Inside the wing root of a 2 m drone, an upright web ahead of the main joiner has to hold the root rib at its distance from the boom rib and carry two lighter ribs between them.

Datum: x outboard from the aircraft's centre line, z up from the chord plane. The web stands square to the ribs.

- Root rib's outboard face: x 175. Boom rib's inboard face: x 395. Both are 3 mm plywood and can be slotted.
- Two 3 mm ribs cross at x 248 and 322. They are lowered from above, after the web is in.
- The skins leave a height of about 50 mm at the root and 30 mm at the boom rib. The middle rises from z 7 to z 20.

The bay sees 63 N of lift at 3.5 g, most of which goes into the joiner's sockets behind. Yearly need: 60.

Position matters more than strength here, so I use 3 mm plywood, laser cut, with the outline following both skins.

The shoulders between web and ribs fix the 220 mm distance. A tab at each end, 12 mm high, goes 2.8 mm into its rib and stays just short of the far face, which keeps the root face flat.

The crossing ribs come from above, so the web is slotted from its middle upward, 3.2 mm wide. The ribs take the matching slot from below, and each keeps half its height.

One window in each of the three bays leaves 6 mm at top and bottom. Even if the web took all 63 N, the remaining 2 x 6 x 3 mm of wood would see under 3 MPa in shear.

CAD program (FreeCAD, mm):

```python
"""Root web, drawn lying flat: x is the brief's x, y is the brief's height z, and the sheet's thickness lies evenly about z = 0.

In the functions for the skins y runs aft instead; there the web stands at ROOT_WEB_Y, 51 ahead of the main joiner's axis."""

import math
import FreeCAD as App
import Part
from FreeCAD import Vector

DIHEDRAL = 4
ROOT_X, ROOT_NOSE, TAIL_Y = 172, -292, 218
TIP_X, TIP_NOSE, TIP_TAIL = 958, 152, 378
ROOT_ABOVE, ROOT_BELOW = 33, 19
UP, DOWN = 1, -1
FOIL = {UP: (0.55, 0.32), DOWN: (0.5, 0.3)}  # bluntness of the nose, and place of the crest along the chord
WING_WALL = 1  # a wing's skin is three-ply with the face grain along the spar: it grows in the sun as its frame does
BOND = 0.15
PARTING = 0.08
PLAY = 0.2
PLY = 3
BOOM_RIBS_X = (396.5, 435.5)
BAY_RIBS_X = (248, 322)
ROOT_WEB_Y = -121
ROOT_TAB = 12
SLOPE = math.tan(math.radians(DIHEDRAL))


def mix(a, b, f):
    return a + (b - a) * f


def bulge(s, blunt, crest):
    """One side of a wing section at chord fraction s: 0 at both edges and 1 at the crest."""
    return (s / crest) ** blunt * ((1 - s) / (1 - crest)) ** (blunt * (1 - crest) / crest)


def wing(x, s, side):
    """y and z of the port wing's skin at span x and chord fraction s."""
    f = (x - ROOT_X) / (TIP_X - ROOT_X)
    nose, tail = mix(ROOT_NOSE, TIP_NOSE, f), mix(TAIL_Y, TIP_TAIL, f)
    high = (ROOT_ABOVE if side == UP else ROOT_BELOW) * (tail - nose) / (TAIL_Y - ROOT_NOSE)
    return mix(nose, tail, s), (x - ROOT_X) * SLOPE + side * (high * bulge(s, *FOIL[side]) + (WING_WALL + PARTING + 0.02) * s)


def inset(x, s, side, depth):
    """y and z of the surface that lies depth under the skin, in the plane of x."""
    u, near, step = x, min(max(s, 0.0002), 0.998), 0.0001
    for _ in range(3):
        ys, zs = ((b - a) / (2 * step) for a, b in zip(wing(u, near - step, side), wing(u, near + step, side)))
        yx, zx = ((b - a) / (2 * step) for a, b in zip(wing(u - step, near, side), wing(u + step, near, side)))
        normal = (yx * zs - zx * ys, -zs, ys)
        nx, ny, nz = (side * depth * n / math.hypot(*normal) for n in normal)
        y, z = wing(u, s, side)
        u = x + nx
    return y - ny, z - nz


def level(x, y, side, depth=0.0):
    """The height of that surface over a point of the plan."""
    nose, tail = wing(x, 0, side)[0], wing(x, 1, side)[0]
    s, found = 0, nose + depth
    for _ in range(6):
        s = min(max(s + (y - found) / (tail - nose), 0), 1)
        found, z = inset(x, s, side, depth)
    return z


CHORD_STEPS = [(1 - math.cos(math.pi * k / 30)) / 2 for k in range(31)]


def profile(y, start, end):
    """The outline of an upright plate that fills the shell along the span at y."""
    depth = WING_WALL + BOND
    steps = [mix(start, end, mix(k / 30, s, 0.6)) for k, s in enumerate(CHORD_STEPS)]
    lines = [[Vector(u, side * min(side * level(u, y - t, side, depth) for t in (-PLY / 2, PLY / 2)), 0) for u in steps] for side in (UP, DOWN)]
    edges = []
    for line in lines:
        curve = Part.BSplineCurve()
        curve.interpolate(line)
        edges.append(curve.toShape())
    above, below = lines
    return Part.Face(Part.Wire([edges[0], Part.makeLine(above[-1], below[-1]), edges[1], Part.makeLine(below[0], above[0])]))


def opening(left, right, low, high, radius=0):
    """A window or slot, as a solid to take out of the one at hand, or to add to it."""
    block = Part.makeBox(right - left, high - low, PLY, Vector(left, low, -PLY / 2))
    if radius:
        block = block.makeFillet(radius, [e for e in block.Edges if e.BoundBox.ZLength > PLY / 2])
    return block


def lightening(outline, spans, web):
    """Windows that leave a web above and below."""
    windows = []
    for a, b in spans:
        cuts = [[v.Y for v in outline.common(Part.makeLine(Vector(u, -200, 0), Vector(u, 200, 0))).Vertexes] for u in (a, b)]
        low, high = max(min(c) for c in cuts) + web, min(max(c) for c in cuts) - web
        windows.append(opening(a, b, low, high, min(8, (high - low) / 2 - 0.5)))
    return windows


def midway(x, y):
    """Half way between the wing's skins."""
    return (level(x, y, UP) + level(x, y, DOWN)) / 2


def make_root_web():  # sets the root rib's distance, and carries the bay ribs
    start, end = ROOT_X + PLY, BOOM_RIBS_X[0] - PLY / 2
    outline, stations = profile(ROOT_WEB_Y, start, end), (start, *BAY_RIBS_X, end)
    web = outline.translated(Vector(0, 0, -PLY / 2)).extrude(Vector(0, 0, PLY))
    tabs = []
    for x, out in ((start, -1), (end, 1)):
        middle, height = x + out * PLY / 2 - out * PLAY, midway(x + out * PLY / 2, ROOT_WEB_Y)
        tabs.append(opening(middle - PLY / 2, middle + PLY / 2, height - ROOT_TAB / 2, height + ROOT_TAB / 2))
    web = web.fuse(tabs).removeSplitter()
    slots = [opening(x - (PLY + PLAY) / 2, x + (PLY + PLAY) / 2, midway(x, ROOT_WEB_Y), 100) for x in BAY_RIBS_X]
    windows = lightening(outline, [(a + 9, b - 9) for a, b in zip(stations, stations[1:])], 6)
    return web.cut(slots + windows)


result = make_root_web()
Part.show(result)
```
